Beside a vacuum chamber, two cable bundles have to come down to the deck under cover, and two helium hoses need a firm coupling point. Datum: the centre of the mast's foot on the steel deck; x right, y rearward, z up.
- Bundles, up to 13 mm thick, enter from behind at x -4, z 730 and at x 14, z 620.
- They leave to the left, on the centre line, at z 290 and 255.
- Each passage has a push-in grommet for a 28 mm hole. Its 34 mm flange must lie on a flat face.
- A shelf for the hose couplings joins the right side, its top at z 884. Allow for 200 N sideways there when hoses are handled.
- A flat cap closes the top.
- Ten a year, for a dry room.

A closed tube hides the cables and carries the shelf at once. This is S235 square tube, 75 x 75 x 4 mm, sawn to 1076 mm and drilled. The steel lets deck, shelf and cap be welded to it.

The grommet for the bundle at x 14 sets the width. The program draws the tube with 6 mm corners, but cold-formed tube with a 4 mm wall is sold with corners of 6.4 to 9.6 mm, so the flat can end at 27.9 mm. Centred on its bundle, the flange would reach x 31 and could overhang by 3.1 mm. So this hole is at x 10. The flange reaches 27 mm and lies flat, and the grommet's 22 mm bore still lets a 13 mm bundle in at x 14. On a 70 mm tube with the same corners the flat could end at 25.4 mm, and the flange would overhang even so.

Each 28 mm hole goes through one wall only: two in the rear, two in the left. The left pair is 35 mm apart, so the flanges just clear each other by 1 mm.

Strength isn't critical. 200 N at the shelf gives 200 x 884 / 24 600 mm³ = 7 MPa at the foot. The tube runs on 192 mm above the shelf.

CAD program (OpenSCAD, mm):

```openscad
// Mast.

$fn = 96;

eps = 0.01;

DECK_Z = 616;
TUBE = 75;
TUBE_WALL = 4;
MAST_TOP = 1695;
GROMMET_HOLE = 28;
MAST_OUTLET_ZS = [290, 255];
MAST_INLETS = [[-4, 730], [10, 620]];  // (x, z) in its rear wall; at x 10 the grommet's flange clears a 9.6 mm corner

module rectangle(w, h, r) {
    offset(r = r)
        square([w - 2 * r, h - 2 * r], center = true);
}

module box_tube(w, h, wall, length) {
    difference() {
        linear_extrude(length)
            rectangle(w, h, 1.5 * wall);
        translate([0, 0, -eps])
            linear_extrude(length + 2 * eps)
                rectangle(w - 2 * wall, h - 2 * wall, 0.5 * wall);
    }
}

difference() {
    box_tube(TUBE, TUBE, TUBE_WALL, MAST_TOP - DECK_Z - 3);

    for (z = MAST_OUTLET_ZS)
        translate([-TUBE, 0, z])
            rotate([0, 90, 0])
                cylinder(d = GROMMET_HOLE, h = TUBE);

    for (p = MAST_INLETS)
        translate([p[0], 0, p[1]])
            rotate([-90, 0, 0])
                cylinder(d = GROMMET_HOLE, h = TUBE);
}
```
